Two legs of a hand divider turn on this pin, which also sets how stiffly they move.

- The joint is three steel leaves, 8 mm thick in total, with 5 mm H7 holes. The middle leaf belongs to one leg, the outer two to the other.
- Behind them lies a loose washer, 3.5 mm thick, with a 3.6 mm bore opening to 5.5 mm in a 90° countersink at its rear face.
- The joint must be permanent, and nothing may stand out behind the washer.
- Drag: at least 0.1 N·m, so that a leg holds its own weight.
- Play in the holes: no more than 0.05 mm, as it shows at points 200 mm away.
- Side load up to 55 N.
- The front end is visible and handled; the leg heads are 17 mm across.
- 6,000 a year.

A pin that is upset behind the washer is permanent and lets the fitter set the drag. It needs soft steel without lead, so I use C10C, turned from bar to hold the fit of the shank.

The shank is 4.98 mm, which leaves 0.02 mm in the hole. It stops 0.2 mm short of the washer. If it reached the washer, upsetting would clamp the washer against the shank and not against the leaves. Beyond it a thinner tail of 3.5 mm passes through the washer and spreads into the countersink, finishing flush. The thin tail sets without swelling the shank.

The drag needs about 0.1 / (2 × 0.15 × 0.005) = 67 N of clamping, and springing the outer leaves on to the middle one takes a similar pull. Together they put less than 20 MPa in the tail.

The front cap is 13.5 mm across, inside the 17 mm heads. Above a 1.1 mm rim it slopes to an 8.2 mm flat top, so it has no sharp edge in the hand.

The part in OpenSCAD (millimetres):

```openscad
// Pivot rivet, drawn as set. As turned, its tail is a straight 3.5 mm and about 0.7 mm longer, to fill the countersink.

$fn = 96;

THICK = 8;
// a turned shank in holes reamed H7
PIVOT_D = 5;
PIVOT_PLAY = 0.02;
// a thin tail is set without swelling the shank, which ends short of the washer
TAIL_D = 3.5;
TAIL_DRAW = 0.2;
SHANK_CHAMFER = 0.3;
CAP_D = 13.5;
CAP_TOP = 8.2;
CAP_H = 3.5;
CAP_RIM = 1.1;
WASHER_SINK = 5.5;

// Depth of a 90 degree countersink.
function countersink(hole_d, mouth_d) = (mouth_d - hole_d) / 2;

// Radius and height of the pivot's cap, from the face that bears on the leg.
function cap_profile() = [[CAP_D / 2, 0], [CAP_D / 2, CAP_RIM], [CAP_TOP / 2, CAP_H]];

// Radius and height of the pivot rivet, from the root of its tail to the cap.
function pivot_shank() =
    let (r = (PIVOT_D - PIVOT_PLAY) / 2, step = TAIL_DRAW - THICK)
    [[TAIL_D / 2, step], [r - SHANK_CHAMFER, step], [r, step + SHANK_CHAMFER], [r, 0]];

end = -THICK - CAP_H;

rotate_extrude()
    polygon([
        [0, end], [WASHER_SINK / 2, end], [TAIL_D / 2, end + countersink(TAIL_D, WASHER_SINK)],
        each pivot_shank(), each cap_profile(), [0, CAP_H],
    ]);
```
